- Job: keep the flat back of a vacuum chamber from bending inward, and carry pillars for terminals and cable clips.
- Datum: the centre of the back plate's outer face. The plate is 285 wide, 305 high and 2.5 thick.
- One upright bar on each side of the centre, welded to the plate, its near face 45 away. Room from 25 to 90, between ports.
- Insulation starts 20 off the plate.
- Three pillars on each bar, 56 from the centre line, seated 20 off the plate at heights -80, 0 and 110. Each has an M4 male thread, 8 long.
- Load: 1 bar. Each bar supports a band 94 wide and 300 high, or 2.8 kN.
- Temperature: up to 200 °C.
- Quantity: 2,000 a year.

I take 20 x 20 x 3 angle in 304, saw it to 300 and stand it on the toe of one leg. The other leg then lies 20 off the plate, just where the pillars want their seat.

With 2.8 kN spread over 300 mm, the middle sees 2,800 x 300 / 8 = 105 N·m. Counted with 60 mm of plate, and less the hole at mid-length, the section modulus is about 1,070 mm³: roughly 100 MPa, against a proof strength of 118 even at 250 °C. A plain 20 x 3 bar on edge would see about 250 and yield.

The pillars screw into M4 threads tapped through the 3 mm leg, 11 from the bar's near face. Three are used, but I drill five, at 0, ±80 and ±110. Turned end for end, the same bar then fits the other side, and there is one piece to make and stock.

CAD program (build123d, mm):

```python
"""Back stiffener, drawn from its near face at mid-length: x runs away from the centre line, y along the bar, z off the plate. The brief's datum lies at x = -45."""

from build123d import *

ANGLE = 20
ANGLE_T = 3
BACK_ANGLE_X = 45
BACK_ANGLE_L = 300
TERMINAL_Z = -80
TERMINAL_PILLARS = (-56, 56)
PILLAR_ROWS = (TERMINAL_Z, 0, 110)  # under the terminals, and under two pairs of clips
PILLAR_HOLES = sorted({(TERMINAL_PILLARS[1] - BACK_ANGLE_X, s * z) for z in PILLAR_ROWS for s in (-1, 1)})  # a stiffener fits either side
X, Y, Z = (1, 0, 0), (0, 1, 0), (0, 0, 1)
CUT, MIDDLE = Mode.SUBTRACT, [(0, 0)]


def prism(sketch, axis, start, end, mode=Mode.ADD):
    plane = {X: Plane.YZ.offset(start), Y: Plane.XZ.offset(-start), Z: Plane.XY.offset(start)}[axis]
    extrude(plane * sketch, amount=end - start, dir=axis, mode=mode)


def rounds(axis, start, end, d, places=MIDDLE, mode=Mode.ADD):
    with BuildSketch() as sketch:
        with Locations(*places):
            Circle(d / 2)
    prism(sketch.sketch, axis, start, end, mode)


def holes(axis, start, end, d, places=MIDDLE):
    rounds(axis, start, end, d, places, CUT)


def block(xs, ys, zs, mode=Mode.ADD):
    with Locations((min(xs), min(ys), min(zs))):
        Box(*(abs(b - a) for a, b in (xs, ys, zs)), align=Align.MIN, mode=mode)


def angle_bar(length):
    """Angle along y that stands on the toe of one leg."""
    block((0, ANGLE_T), (-length / 2, length / 2), (0, ANGLE))
    block((0, ANGLE), (-length / 2, length / 2), (ANGLE - ANGLE_T, ANGLE))


with BuildPart() as angle:
    angle_bar(BACK_ANGLE_L)
    holes(Z, ANGLE - ANGLE_T, ANGLE, 4, PILLAR_HOLES)  # tapped M4

result = angle.part
```
